A servo rotor carries ten magnets in each of two rows, bonded to a laminated core 62 mm long. The magnets' inner radius is 33 mm and each spans 33 degrees. To calm cogging, one row must stand 3 degrees round from the other, and the magnets should find their places without a fixture. The core is pressed on a 34.05 mm shaft with a 10 x 8 key sunk 5 mm deep, and passes on 28.65 N m at peak. Round the rotor goes a stator of similar sheets, whose 76 mm bore otherwise leaves scrap. About 1.24 million a year.

The stator's scrap disc is 76 mm across and this sheet needs less than 68, so it is stamped from that disc and uses no strip of its own. So its material is the same as the stator's, 0.5 mm electrical steel.

The body is 66 mm across. Ten ribs, 1.4 mm wide and 0.8 high, stand in the 3-degree gaps between magnets, which are 1.7 mm wide at that radius, and locate the magnets for bonding.

The ribs are turned 1.5 degrees from the keyway's centreline. Half the stack is laid the other way up, which puts its ribs 1.5 degrees to the other side. The two rows then differ by 3 degrees with one die. The 34 mm bore gives 0.05 mm of press, and the keyway, 10.04 mm wide, clears the key's top by 0.3 mm.

The model, in FreeCAD:

```python
"""Rotor lamination. The ribs stand half the stagger off the keyway, so that the row that is turned over is offset by all of it."""

import FreeCAD as App
import Part
from FreeCAD import Vector

SHEET = 0.5
POLES, STAGGER, CORE_D, CORE_BORE = 10, 3, 66, 34
POLE_RIB_W, POLE_RIB_H = 1.4, 0.8
CORE_KEY, CORE_KEY_DEPTH = (10, 8, 56), 5  # DIN 6885 form A
KEY_TOP_PLAY = 0.3
KEY_SIDE_PLAY = 0.04

ORIGIN, Z = Vector(0, 0, 0), Vector(0, 0, 1)


def upright(shape):
    """The edges of a sheet-thick shape that run along z."""
    return [e for e in shape.Edges if e.BoundBox.ZLength > SHEET / 2]


def keyway(key, depth, bore):
    """The space of a hub's keyway, toward -x."""
    top = bore / 2 - depth + key[1] + KEY_TOP_PLAY
    width = key[0] + KEY_SIDE_PLAY
    way = Part.makeBox(top + 3 - bore / 2, width, SHEET, Vector(-top, -width / 2, 0))
    return way.makeFillet(0.3, [e for e in upright(way) if abs(e.CenterOfMass.x + top) < 0.01])


way = keyway(CORE_KEY, CORE_KEY_DEPTH, CORE_BORE)

rib = Part.makeBox(2 * POLE_RIB_H, POLE_RIB_W, SHEET, Vector(CORE_D / 2 - POLE_RIB_H, -POLE_RIB_W / 2, 0))
rib = rib.makeFillet(0.3, upright(rib))
ribs = [rib.rotated(ORIGIN, Z, i * 360 / POLES) for i in range(POLES)]

lamination = Part.makeCylinder(CORE_D / 2, SHEET).multiFuse(ribs).removeSplitter()
lamination = lamination.rotated(ORIGIN, Z, STAGGER / 2)

# The seam of the bore lies in the keyway
bore = Part.makeCylinder(CORE_BORE / 2, SHEET).rotated(ORIGIN, Z, 180)
lamination = lamination.cut(bore).cut(way)

result = lamination.removeSplitter()
Part.show(result)
```
